Eight arm sleeves in a drone's hull must be tied together across their flat tops, at 22.5° and every 45° round the hull's centre, by a part of which 200 are made a year. Each sleeve has two M3 threads at 156 mm along its spoke and 8 mm to either side; the sleeve at 22.5° and every second one after it also has an upright lip, 24.4 mm long and 2 mm thick, from 150 to 152 mm, which has to be held in line. An arm at full thrust pushes its sleeve's top radially with 325 N. At the nose (270°) the part also holds the lid shut against 20 N, through the 13 x 6 mm window of a leaf spring that stands from 143 to 143.5 mm radius, and carries a guide block by two 2.9 mm screws 9 mm either side at 155 mm. A deck of 138 mm radius must pass inside it, and the hull's wall is at 177 mm.

Everything it touches lies in one plane, so a flat ring will do: 2 mm 6061, laser-cut, from 146 to 164 mm radius.

Eight pushes of 325 N make a hoop force of 325 x 8 / 2π = 414 N. The weakest section runs through a screw hole and a lip slot: (18 - 3.4 - 2.1) x 2 = 25 mm², or 17 MPa. Bending between the sleeves adds some tens of MPa, still far under the 276 at which 6061-T6 yields.

Four slots of 27 x 2.1 mm take the lips. With 0.1 mm of play across the lip they aim the sleeves while the screws, in 3.4 mm holes, only clamp.

The lid's catch needs no extra piece. A 10 mm wide tongue, cut with the ring, reaches in to 141.5 mm radius. It stands 1.5 mm past the leaf spring, has 1.5 mm on each side in the window, and still clears the deck by 3.5 mm.

The model, in CadQuery:

```python
"""Upper ring."""

import math

import cadquery as cq

ARMS = 8
ARM_ANGLES = [22.5 + 45 * k for k in range(ARMS)]
M3_CLEAR = 3.4
WIDE_WASHER = (12, 3.2, 1)
PLATE = 2
CATCH_T = 0.5
CATCH_R = 143
TONGUE_R, TONGUE_W = 141.5, 10
GUIDE = (18, 26, 13)
GUIDE_HOLE_Y = 9
GUIDE_R = CATCH_R + CATCH_T + 1.65 + WIDE_WASHER[2]  # the guide block's inner face: a 1.65 high screw head and a washer fit between it and the leaf spring
SLEEVE_R = 150
HEAD_HOLE = 8
HEAD_SCREW_X = 6
LIP_W = 2
LIP_SLOT = (2.1, 27)
RING_R = (146, 164)


def sleeve_hole(angle, side):
    a = math.radians(angle)
    x, y = SLEEVE_R + HEAD_SCREW_X, side * HEAD_HOLE
    return (x * math.cos(a) - y * math.sin(a), x * math.sin(a) + y * math.cos(a))


GUIDE_HOLES = [(s * GUIDE_HOLE_Y, -GUIDE_R - GUIDE[0] / 2) for s in (-1, 1)]
SLEEVE_HOLES = [sleeve_hole(a, s) for a in ARM_ANGLES for s in (-1, 1)]

tongue = (
    cq.Workplane("XY")
    .box(TONGUE_W, TONGUE_W, PLATE, centered=(True, True, False))
    .edges("|Z")
    .fillet(1)
    .translate((0, -TONGUE_R - TONGUE_W / 2, 0))
)

result = (
    cq.Workplane("XY")
    .circle(RING_R[1])
    .circle(RING_R[0])
    .extrude(PLATE)
    .union(tongue)
    # every other sleeve has an upright lip
    .polarArray(SLEEVE_R + LIP_W / 2, ARM_ANGLES[0], 360, ARMS // 2)
    .slot2D(LIP_SLOT[1], LIP_SLOT[0], 90)
    .cutBlind(PLATE)
    .pushPoints(SLEEVE_HOLES + GUIDE_HOLES)
    .circle(M3_CLEAR / 2)
    .cutBlind(PLATE)
)
```
